An encoder lead, Ø5.3 with a rubber jacket, leaves a motor through its side. This part must keep any force on the lead away from the plug inside.
- The motor's side has a recess 22 × 15 mm, corners R5, 1.4 mm deep. In its floor is an opening of 19 × 12 mm with R3.5 corners.
- A metal plate, 2.6 mm thick, is screwed over it on 0.2 mm of sealant. Its hole is Ø7.4 at the outer face and Ø7.9 at the inner one, central to the recess.
- Load on the lead: 50 N of pull or push, and twist by hand.
- The plug goes in through the opening first; the part follows it.
- Splashes and dust outside; 20,000 a year.

A clamp would need more pieces in a very shallow space, so PA6 is moulded directly onto the jacket. The bore is 4.8 mm, 0.25 mm a side into the rubber. Over 12.9 mm of length the bore offers π × 4.8 × 12.9 = 195 mm², and 50 N puts 0.26 MPa on it.

PA6 does not bond to rubber, so only the squeeze holds the lead. If the jacket is 1.2 mm thick with a modulus of 6 MPa, it presses with 0.25 / 1.2 × 6 = 1.25 MPa. At a friction value of 0.5 that holds 0.5 × 1.25 × 195 = 122 N when new, and about 61 N once the rubber has relaxed by half. This sets the length of the nose, which stands 8.7 mm proud of the plate. With a nose only 0.7 mm proud the grip is 4.9 mm long, holds about 23 N with relaxed rubber and misses the 50 N by about 27 N.

The collar is 21.8 × 14.8 mm and up to 1.4 mm thick, so it fills the recess with 0.1 mm of play a side. Its shape stops the part from turning, but only the squeeze stops the lead from turning in the bore. Two fingers that pinch the lead with 40 N, at the same friction value, twist it with 0.5 × 40 × 5.3 = 106 N·mm. Relaxed rubber holds 61 × 2.4 = 146 N·mm; with the short nose it holds only 23 × 2.4 = 55 N·mm and misses this need too. The plate stops a pull, and a land of 1.4 mm round the opening stops a push.

A round nose fills the plate's hole. It tapers from Ø7.6 to Ø7.2 through the plate, which lets the plate slide on easily. It then stands 8.7 mm proud and narrows to Ø6.8, so the lead bends over plastic and not over the metal edge. A sideways pull of 50 N at its tip bends it at the plate's face with 50 × 8.7 = 435 N·mm. That is 15 MPa in a tube of Ø7.2 × Ø4.8, and moist PA6 yields at about 40 MPa. The mould parts in a plane through the lead's axis, along the collar's long side, because its halves must shut round the lead. The collar's flat faces then lie up to 7.4 mm deep in each half, so they have 0.5° of draft, which takes 0.06 mm off each face at the edge. A push therefore rests on the land at the collar's two ends first, and after 0.06 mm of give on its long sides too.

The model, in CadQuery:

```python
"""Cable bush. Moulded onto the jacket. Its collar is shut in between the recess in the motor's side and the plate, and takes pull, push and twist.
z = 0 is the plate's inner face, on the lead's axis, and z runs outward; the motor's side lies at z = -0.2."""

import cadquery as cq

SEALANT = 0.2
PLATE_T = 2.6
WINDOW = (19, 12)
WINDOW_R = 3.5
REBATE = 1.5
REBATE_DEPTH = 1.4
BUSH_PLAY, BUSH_NOSE_D, BUSH_LIP = 0.1, 7.4, 8.7  # the nose stands so far out of the plate that the bore grips 12.9 of the lead
ENCODER_LEAD_D = 5.3
GRIP = 0.5  # the bore is so much narrower than the lead
COLLAR_DRAFT = 0.0087  # 0.5 degrees, as a slope


def turned(profile):
    """A solid of revolution from (diameter, z) corners."""
    return cq.Workplane("XZ").polyline([(d / 2, z) for d, z in profile]).close().revolve(360, (0, 0), (0, 1))


def window_outline(more=0.0):
    return cq.Sketch().rect(WINDOW[0] + 2 * more, WINDOW[1] + 2 * more).vertices().fillet(WINDOW_R + more)


def collar():
    """Its flat faces lean in from the mould's parting, which lies at y = 0."""
    outer, inner = -SEALANT, -SEALANT - REBATE_DEPTH
    y, lean = WINDOW[1], WINDOW[1] * COLLAR_DRAFT  # wider than the collar, and then trimmed to its outline
    outline = cq.Workplane("XY").placeSketch(window_outline(REBATE - BUSH_PLAY)).extrude(-2 * REBATE_DEPTH)
    return (
        cq.Workplane("YZ", origin=(-WINDOW[0], 0, 0))
        .polyline([(y, outer - lean), (0, outer), (-y, outer - lean), (-y, inner + lean), (0, inner), (y, inner + lean)])
        .close()
        .extrude(2 * WINDOW[0])
        .intersect(outline)
    )


root = -SEALANT - REBATE_DEPTH / 2  # the nose begins inside the collar

result = (
    collar()
    .union(turned([(0, root), (BUSH_NOSE_D + 0.3, root), (BUSH_NOSE_D - 2 * BUSH_PLAY, PLATE_T), (BUSH_NOSE_D - 0.6, PLATE_T + BUSH_LIP), (0, PLATE_T + BUSH_LIP)]))
    .faces(">Z")
    .workplane(origin=(0, 0, 0))
    .hole(ENCODER_LEAD_D - GRIP)
)
```
